If the lift belt of a pallet wrapping robot fails, a pawl on the falling carriage must find a hold within 20 mm, anywhere on its way. This part is the hold.

- Datum: the centre line of the mast's rear slot, at the top of the steel frame. The slot reaches 60 mm to each side.
- It lies inside the mast against the rear wall, 5.3 thick, which may be drilled. A rib 8 deep runs up that wall from 82 to 86 left.
- Pawl: 8 thick, from 1.2 to 9.2 off the wall, with a flat sole. At rest its nose is 52.8 left; swung in, 63.5. The sole then stands 170 up with the carriage down, and 1,770 with it raised.
- A moving arm fills the slot to 51.5 left.
- Load: allow 5 kN down at any one place. The frame can take it, but its top ends 5.7 short of the mast's rear wall.
- 300 a year.

The blow should go straight down into the frame, not into the mast's thin wall. So this is a column that stands on the frame, laser-cut with its teeth from 8 mm S355.

There are 83 teeth at 20 mm pitch, the first 147 mm up and the last 1,787. Each has a flat top, 9 mm deep, for the pawl's sole, and slopes away underneath. The tips stand 56 mm left: 3 mm clear of the resting pawl and 4.5 of the moving arm.

At its root a tooth is 14 mm high and bends with 5,000 x 5.25 / 261 = 100 MPa.

Behind the teeth 17 mm remain, 12 beside a screw hole: 52 MPa in compression, plus at most 5,000 x 13.8 / 375 = 184 in bending. The foot overlaps the frame by only 2.3 mm, so a drop test must prove it. The back lies against the rib, and nine M5 screws, 215 mm apart, keep the column from buckling.

The model, in CadQuery:

```python
"""Catch rack. The top of the frame is at z = 235 and the slot's centre line at y = 0; left is -y, and the inner face of the mast's rear wall is at x = 151.7."""

import cadquery as cq

FRAME_TOP = 235
SLOT_HALF = 60
TRACK_X = 131
TRACK_W = 41.4
PAWL_T = 8
RACK_TIP, RACK_BACK, RACK_PITCH, RACK_DEPTH, RACK_LAND, RACK_FROM, RACK_TEETH = -56, -82, 20, 9, 4, 382, 83  # its back lies against a rib of the mast
RACK_SCREWS = [((RACK_TIP - RACK_DEPTH + RACK_BACK) / 2, 290 + 215 * k) for k in range(9)]

REAR_TRACK = TRACK_X + TRACK_W / 2

root, top = RACK_TIP - RACK_DEPTH, RACK_FROM + RACK_TEETH * RACK_PITCH

profile = (
    cq.Workplane("YZ", origin=(REAR_TRACK - PAWL_T, 0, 0))
    .moveTo(RACK_BACK, FRAME_TOP)
    .lineTo(-SLOT_HALF, FRAME_TOP)
    .lineTo(-SLOT_HALF, RACK_FROM - 2 * RACK_LAND)
)
for z in range(RACK_FROM, top, RACK_PITCH):
    profile = (
        profile.lineTo(RACK_TIP, z - RACK_LAND)
        .lineTo(RACK_TIP, z)
        .lineTo(root + 1, z)
        .tangentArcPoint((-1, 1))
        .lineTo(root, z + 6)
    )

rack = (
    profile.lineTo(root, top)
    .lineTo(RACK_BACK, top)
    .close()
    .pushPoints(RACK_SCREWS)
    .circle(5 / 2)
    .extrude(PAWL_T)
)

result = rack
```
